A 1000 V diode chip has to be joined to a flat copper conductor that is wider than the chip. This part goes between them.

- The chip is 5 mm square. Its metallised anode is 4.2 mm square, centred, and stands 0.1 mm above the glassed edge round it.
- The part may touch only the anode, even when it lies 0.2 mm off centre.
- The conductor must stay at least 0.5 mm from the glassed edge.
- It carries 25 A mean, and in some places the chip's whole 27.5 W. It may lose 5 K at most.
- Nothing on it may scratch or pierce the chip's face.
- 4,000,000 a year.

Thickness is a trade between voltage and heat: a thick slug keeps the conductor away from the glass, a thin one runs cooler. At 0.6 mm, with the anode's own 0.1 mm step, the conductor stands 0.7 mm off the edge.

The slug is 3.6 mm square, so it has 0.3 mm of anode left on each side and can lie 0.2 mm off centre. Its area is 12.7 mm². In ETP copper, at about 390 W/m K, the loss is 27.5 x 0.0006 / (390 x 0.0000127) = 3.3 K. The current is only 2 A/mm².

A plain flat piece in these numbers is blanked from strip. Tumbling then takes off the burr that could damage the chip. The corners have a 0.6 mm radius. Both faces are alike, so it can go in either way up.

The part in CadQuery (millimetres):

```python
"""Anode slug."""

import cadquery as cq

SLUG, SLUG_T, SLUG_R = 3.6, 0.6, 0.6

result = (
    cq.Workplane("XY")
    .rect(SLUG, SLUG)
    .extrude(SLUG_T)
    .edges("|Z")
    .fillet(SLUG_R)
)
```
